Please design the hollow link between a robot arm's roll joint and its wrist. It must step sideways, so that the wrist housing can come back to the roll axis.

Origin: the roll joint's seam, z along its axis.

- Root: a Ø70 spigot enters to z = 12. It has ten radial M4 threads at z = 6.25, the first 18° from −y, and a 3 mm dowel 30.5 off axis at −y. The spigot brings its own 1 mm O-ring at its end, which seals on the socket's floor. A 0.5 mm cover strip ends flush at Ø79.
- Tip: the wrist's socket, Ø52 and 8 deep, faces back along z with its seam at y = −106, z = 306. Ten radial M2.5 countersunk screws come in at z = 310.25, the first 18° from −y; a 2 mm dowel lies 23 off its axis at −y. A 1 mm O-ring seals it.

Both ends must keep out water jets. A 3 mm cable runs through. Bending reaches 107 N m and twist 57 N m. 400 a year.

A closed hollow section resists the bending and twist that the sideways step brings together. Sand casting in A356 round a core gives that shape in one piece, without a seam that could leak.

The body is Ø79 at the root and Ø59 at the tip, with 5.5 mm walls. Most of the 106 mm step is made in the first half, in a smooth curve that also leads the cable. Inside, the room closes to Ø52 at the root and Ø32 at the tip, which leaves metal for dowels and threads.

At the root a 4 mm wall round the bored socket takes the countersunk screws. The tip is a Ø51.96 spigot with a rebate for the O-ring. Its threads are blind, so water can't get round the ring. Even with the full 107 N m, stress through the spigot's screw holes is about 11 MPa, so the wall is set by stiffness and by filling the mould. The ends are machined and the outside is painted.

The model, in CadQuery:

```python
"""Forearm."""

from math import cos, hypot, radians, sin
import cadquery as cq

FOREARM = 400
SEAM = 0.5  # gap between two links
LEAD = 0.5  # lead-in chamfer
EDGE = 0.3  # broken edge
SLIP = 0.04  # off a shaft's diameter
REBATE = (1.3, 0.75)
BAND_THICK = 0.5
PITCH = {2: 0.4, 2.5: 0.45, 3: 0.5, 4: 0.7, 5: 0.8, 6: 1, 8: 1, 12: 1, 20: 1.5}
CLEARANCE = {2: 2.4, 2.5: 2.9, 3: 3.4, 4: 4.5, 5: 5.5, 6: 6.6, 8: 9}
FLAT_HEAD = 2.24  # ISO 10642: head over shank
SUNK_ROUND = 0.3  # a countersunk head under a round face
DRILL_POINT = 0.3  # height of a 118 degree point over its diameter


class Size:
    """One size of joint."""

    def __init__(self, neck, band, spigot, throat, spigot_bore, rim_screws, dowel):
        self.neck = neck  # radius of the link that takes the output
        self.band = band
        self.spigot = spigot
        self.throat = throat
        self.spigot_bore = spigot_bore  # of a cast spigot: the rim screws' holes stay blind
        self.rim_screws = rim_screws  # count, thread, length
        self.dowel = dowel


MEDIUM = Size(neck=39.5, band=12, spigot=70, throat=52, spigot_bore=48, rim_screws=(10, 4, 10), dowel=3)
SMALL = Size(neck=29.5, band=8, spigot=52, throat=40, spigot_bore=32, rim_screws=(10, 2.5, 8), dowel=2)

# A housing's branch has its axis `at` behind the seam and ends at `branch`
ROLL_AT = 48
BEND_AT, BEND_BRANCH = 44, 46
WRIST_BRANCH = 62
CRANK = BEND_AT + WRIST_BRANCH
FOREARM_LENGTH = FOREARM - ROLL_AT - BEND_BRANCH
FOREARM_WALL = 5.5
FOREARM_ROWS = ((-39.5, 39.5, 79), (-39.7, 39.5, 79), (-42, 39.3, 79), (-50, 37.5, 79), (-63, 33, 78), (-78, 24, 77), (-93, 11, 75),
                (-105, -6, 72), (-114, -23, 69), (-121, -39, 67), (-126.5, -52, 65), (-130.5, -62, 63.5), (-133, -68.5, 62), (-134.5, -72.5, 61),
                (-135.3, -75, 60.5), (-135.6, -76, 60), (-135.6, -76.3, 59.5), (-135.5, -76.5, 59), (-135.5, -76.5, 59), (-135.5, -76.5, 59),
                (-135.5, -76.5, 59))
PIN_PLAY = 0.03
UP, DOWN = cq.Vector(0, 0, 1), cq.Vector(0, 0, -1)


def polar(radius, angle, z=0):
    return cq.Vector(radius * cos(radians(angle)), radius * sin(radians(angle)), z)


def angles(count, start=0):
    return [start + 360 * k / count for k in range(count)]


def turned(corners, origin=(0, 0, 0)):
    """A round piece from half its section: radius and z."""
    return cq.Workplane("XZ", origin=origin).polyline(corners).close().revolve(360, (0, 0, 0), (0, 1, 0))


def cutter(at, along, corners):
    """The room that a hole takes, from half its section: radius and depth."""
    place = cq.Location(cq.Plane(at, normal=along))
    return cq.Workplane(obj=turned(corners).val().moved(place))


def countersunk(at, along, m, depth):
    r, sink = CLEARANCE[m] / 2, FLAT_HEAD * m / 2 + SUNK_ROUND
    return cutter(at, along, [(0, -0.5), (sink + 0.5, -0.5), (r, sink - r), (r, depth), (0, depth)])


def drilled(at, along, d, depth, core, deep):
    """A blind hole of diameter d, whose drill of diameter core goes deeper."""
    return cutter(at, along, [(0, -0.5), (d / 2, -0.5), (d / 2, depth), (core / 2, depth), (core / 2, deep), (0, deep + DRILL_POINT * core)])


def tapped(at, along, m, depth):
    return drilled(at, along, m, depth, m - PITCH[m], depth + 2 * PITCH[m])


def reamed(at, along, d, depth):
    return drilled(at, along, d, depth, d - 0.2, depth + 0.6)


DOWEL_ANGLE, DOWEL_LENGTH = 270, 8


def band_seat(s):
    return s.neck - BAND_THICK


def rim_angles(s):
    count = s.rim_screws[0]
    return angles(count, DOWEL_ANGLE + 180 / count)


def rim_height(s):
    return (s.band + SEAM) / 2


def dowel_place(s):
    """In the middle of the socket's floor, one and a half diameters from spigot and throat."""
    return polar((s.spigot + s.throat) / 4, DOWEL_ANGLE, s.band)


def socket_holes(s):
    """In the link that takes a spigot; z = 0 is the seam."""
    wall = band_seat(s) - s.spigot / 2 + 1
    _, m, _ = s.rim_screws
    return [*(countersunk(polar(band_seat(s), a, rim_height(s)), polar(-1, a), m, wall) for a in rim_angles(s)),
            reamed(dowel_place(s), UP, s.dowel + PIN_PLAY, DOWEL_LENGTH / 2 - 0.5)]


def spigot_holes(s):
    """The threads are blind, so that no water passes the O-ring by."""
    radius = (s.spigot - SLIP) / 2
    _, m, length = s.rim_screws
    depth = radius - band_seat(s) + SUNK_ROUND + length + 1
    return [*(tapped(polar(radius, a, rim_height(s)), polar(-1, a), m, depth) for a in rim_angles(s)),
            reamed(dowel_place(s), DOWN, s.dowel + SLIP, DOWEL_LENGTH / 2 + 1)]


def spigot_tip(s):
    """From the end face over the O-ring's rebate to the spigot's outside."""
    out, step = (s.spigot - SLIP) / 2, s.band - REBATE[1]
    return [(out - REBATE[0], s.band), (out - REBATE[0], step), (out - EDGE, step), (out, step - EDGE)]


def spigot_section(s):
    bore = s.spigot_bore / 2 + 0.05
    return [(bore, 0), (bore, s.band), *spigot_tip(s), ((s.spigot - SLIP) / 2, 0)]


FOREARM_TIP = (0, -CRANK, FOREARM_LENGTH)


def forearm_loft(wall=0):
    """The cranked body from band to band, or with a wall the room inside it, which narrows to a throat at each end."""
    last = len(FOREARM_ROWS) - 1
    step = (FOREARM_LENGTH - MEDIUM.band) / last
    ends = {0: MEDIUM.neck - MEDIUM.throat / 2, 1: wall + 3,
            last - 2: wall + 0.5, last - 1: wall + 3, last: SMALL.neck - SMALL.spigot_bore / 2}
    wires = []
    for k, (y0, y1, width) in enumerate(FOREARM_ROWS):
        before, after = FOREARM_ROWS[max(k - 1, 0)], FOREARM_ROWS[min(k + 1, last)]
        thick = ends.get(k, wall) if wall else 0
        low, high = [thick * (hypot(1, (after[i] - before[i]) / (2 * step)) if 0 < k < last else 1) for i in (0, 1)]
        y0, y1, half = y0 + low, y1 - high, width / 2 - thick
        rim = [cq.Vector(half * sin(radians(a)), (y0 + y1) / 2 + (y1 - y0) / 2 * cos(radians(a)), MEDIUM.band + k * step)
               for a in angles(24)]
        wires.append(cq.Wire.assembleEdges([cq.Edge.makeSpline(rim, periodic=True, parameters=list(range(25)))]))
    return cq.Workplane(obj=cq.Solid.makeLoft(wires))


def make_forearm():
    s, seat = MEDIUM, band_seat(MEDIUM)
    socket = turned([(seat, SEAM), (seat, s.band), (s.spigot / 2, s.band), (s.spigot / 2, SEAM + LEAD), (s.spigot / 2 + LEAD, SEAM)])
    spigot = turned(spigot_section(SMALL), FOREARM_TIP)
    piece = forearm_loft().cut(forearm_loft(FOREARM_WALL)).union(socket).union(spigot)
    for hole in socket_holes(MEDIUM):
        piece = piece.cut(hole)
    for hole in spigot_holes(SMALL):
        piece = piece.cut(hole.translate(FOREARM_TIP))
    return piece


result = make_forearm()
```
